This piece ties a floating coupler block to its docking cylinder. Datum: centre of the face on the cylinder, x lengthwise.

- Cylinder: four M10 x 25 screws on 130 x 50, tips 13 mm out. Two 8 x 20 dowels at x = ±62, standing 8 mm out.
- Three steel bushes on an 84 mm circle at 60°, 180° and 300°: 18.07 mm across, top at 25 mm, 24.5 long, with a 21 x 2.5 flange at the lower end. They hold the limiters, shoulder screws against which the springs press the block up with 600 N in all at rest.
- Three spring pairs on a 70 mm circle at 0°, 120° and 240°: the 25 mm spring ends at height 12.5, the 15 mm one at 8.5. They shear 4 mm sideways.
- Central rest button, head 25 x 5 with its top at 25 mm, shank 12.03 x 10.

The block's recess, 166 x 114 with R26 corners, has its roof at 35.5 mm. It drops 4 mm, until the block's swivel lands on the button, shifts 4 and tilts or twists 3°. The full twist goes with 3 mm of shift, the full tilt with 2.7. The cylinder's thrust is 2,780 N; with the block down, the springs carry 980 N of it and the button 1,800 N. Weld-shop air. 300 a year.

The bushes and the button both end at 25 mm, so I make the plate 25 thick and mill it from 6061-T6, hard anodised. At 152 x 100 with R19 corners it leaves 7 mm to the recess all round. A 3° twist with 3 mm of shift uses about 6 of that.

The bush bores, button seat and spring pockets are cut from above in one set-up, so that they line up with each other. Each pocket steps down: a 30 mm mouth lets the springs shear, then 25.5 and 15.5 mm pilots hold the end coils. That leaves 8.5 mm of floor.

The bushes go in from below, into counterbores 3 mm deep. The upward pull then lands on the flanges, which stay 0.5 mm inside the mounting face. The screw heads sink 13 mm, leaving 12 mm of grip, so the tips stand out as asked. The dowel holes are 7.97 mm for a press fit, and a 4 mm vent lets the air out.

CAD program (CadQuery, mm):

```python
"""Backing plate. Origin: the middle of the face that is bolted to the cylinder."""

import math
import cadquery as cq

COMPRESSION = 4  # until the swivel lands on the rest button
EDGE = 0.5
BURR = 0.3
MOUNT_X, MOUNT_Y = 130, 50  # hole pattern of the guided cylinder's plate
LIMITER_R, LIMITER_SINK = 42, 4.5
HEAD_H = 8
SHOULDER_L = 40
SHOULDER_SUNK = 8.5
BUSH_D = 18
BUSH_CBORE_D, BUSH_CBORE_L = 21.5, 3
PLATE_L, PLATE_W, PLATE_R, PLATE_T = 152, 100, 19, 25
MOUNT_L = 25
MOUNT_GRIP, MOUNT_HOLE_D, MOUNT_CBORE_D = 12, 11, 17
DOWEL_D = 8
DOWEL_IN = 12
DOWEL_PITCH = 124
DOWEL_PRESS = 0.03
DOWEL_VENT_D = 4
SWIVEL_SINK = 5
SWIVEL_L = 35
BUTTON_T = 5
BUTTON_CBORE_D = 26
BUTTON_SHANK_D = 12
OUTER_SPRING, INNER_SPRING = (3.5, 25, 6.5), (2, 15, 10)  # wire, outer diameter, active coils
SPRING_R = 35
SPRING_POCKET_PLATE = 12.5
SPRING_MOUTH_PLATE = 30
OUTER_PILOT_L, INNER_PILOT_L, SPRING_PLAY = 5, 4, 0.5  # steps in each pocket that hold the end coils
OUTER_LEAD, INNER_LEAD = 1.5, 1


def three(radius, start):
    return [(radius * math.cos(math.radians(a)), radius * math.sin(math.radians(a))) for a in range(start, start + 360, 120)]


PLATE_Z = MOUNT_L - MOUNT_GRIP  # the mounting face; this height and the ones worked out from it count from the mounting screws' tips, not from the origin
PLATE_TOP = PLATE_Z + PLATE_T
SHOULDER_Z = PLATE_TOP - SHOULDER_SUNK
CONE_TOP = SHOULDER_Z + SHOULDER_L
FACE_Z = CONE_TOP + HEAD_H + LIMITER_SINK
DOWEL_HOLE_D = DOWEL_D - DOWEL_PRESS
LIMITERS, SPRINGS = three(LIMITER_R, 60), three(SPRING_R, 0)
FLAT_Z = FACE_Z - SWIVEL_SINK - SWIVEL_L
BUTTON_Z = FLAT_Z - COMPRESSION - BUTTON_T
BUTTON_CBORE_L = PLATE_TOP - BUTTON_Z
OUTER_PILOT_D, INNER_PILOT_D = (outer + SPRING_PLAY for _, outer, _ in (OUTER_SPRING, INNER_SPRING))


def rim(part, d, z):
    """The round edges of that diameter at that height."""
    return [e for e in part.edges("%CIRCLE").vals() if abs(e.radius() - d / 2) < 1e-4 and abs(e.Center().z - z) < 1e-4]


def spring_pocket(mouth, depth):
    """What the pocket for a pair of springs takes away: its mouth, then a pilot with a lead-in for each spring."""
    outer, inner, step = OUTER_PILOT_D / 2, INNER_PILOT_D / 2, OUTER_PILOT_L - depth
    return (
        cq.Workplane("XZ")
        .polyline([(0, 0), (0, -depth - INNER_PILOT_L), (inner, -depth - INNER_PILOT_L), (inner, -depth - INNER_LEAD), (inner + INNER_LEAD, -depth), (outer, -depth),
                   (outer, step - OUTER_LEAD), (outer + OUTER_LEAD, step), (mouth / 2, step), (mouth / 2, 0)])
        .close()
        .revolve(360, (0, 0, 0), (0, 1, 0))
    )


pocket = spring_pocket(SPRING_MOUTH_PLATE, SPRING_POCKET_PLATE)
plate = (
    cq.Workplane("XY")
    .box(PLATE_L, PLATE_W, PLATE_T, centered=(True, True, False))
    .edges("|Z").fillet(PLATE_R)
    .faces("<Z or >Z").edges().chamfer(EDGE)
)

# Seats for the button, springs and mounting screws
plate = (
    plate.faces(">Z").workplane()
    .cboreHole(BUTTON_SHANK_D, BUTTON_CBORE_D, BUTTON_CBORE_L)
    .faces(">Z").workplane()
    .rarray(MOUNT_X, MOUNT_Y, 2, 2)
    .cboreHole(MOUNT_HOLE_D, MOUNT_CBORE_D, PLATE_T - MOUNT_GRIP)
)
for x, y in SPRINGS:
    plate = plate.cut(pocket.translate((x, y, PLATE_T)))
plate = plate.newObject([e for d in (BUTTON_CBORE_D, SPRING_MOUTH_PLATE, MOUNT_CBORE_D) for e in rim(plate, d, PLATE_T)]).chamfer(EDGE)
plate = plate.newObject(rim(plate, BUTTON_SHANK_D, PLATE_T - BUTTON_CBORE_L)).chamfer(EDGE)

# Bores for the limiters' bushes, which go in from underneath
plate = (
    plate.faces("<Z").workplane(origin=(0, 0, 0))
    .pushPoints(LIMITERS)
    .cboreHole(BUSH_D, BUSH_CBORE_D, BUSH_CBORE_L)
)
plate = plate.newObject(rim(plate, BUSH_D, BUSH_CBORE_L) + rim(plate, BUSH_CBORE_D, 0)).chamfer(BURR)

# Vented dowel holes
plate = (
    plate.faces("<Z").workplane(origin=(0, 0, 0))
    .rarray(DOWEL_PITCH, 1, 2, 1)
    .hole(DOWEL_HOLE_D, DOWEL_IN)
    .faces("<Z").workplane(origin=(0, 0, 0))
    .rarray(DOWEL_PITCH, 1, 2, 1)
    .hole(DOWEL_VENT_D)
)
plate = plate.newObject(rim(plate, DOWEL_HOLE_D, 0)).chamfer(BURR)

result = plate
```
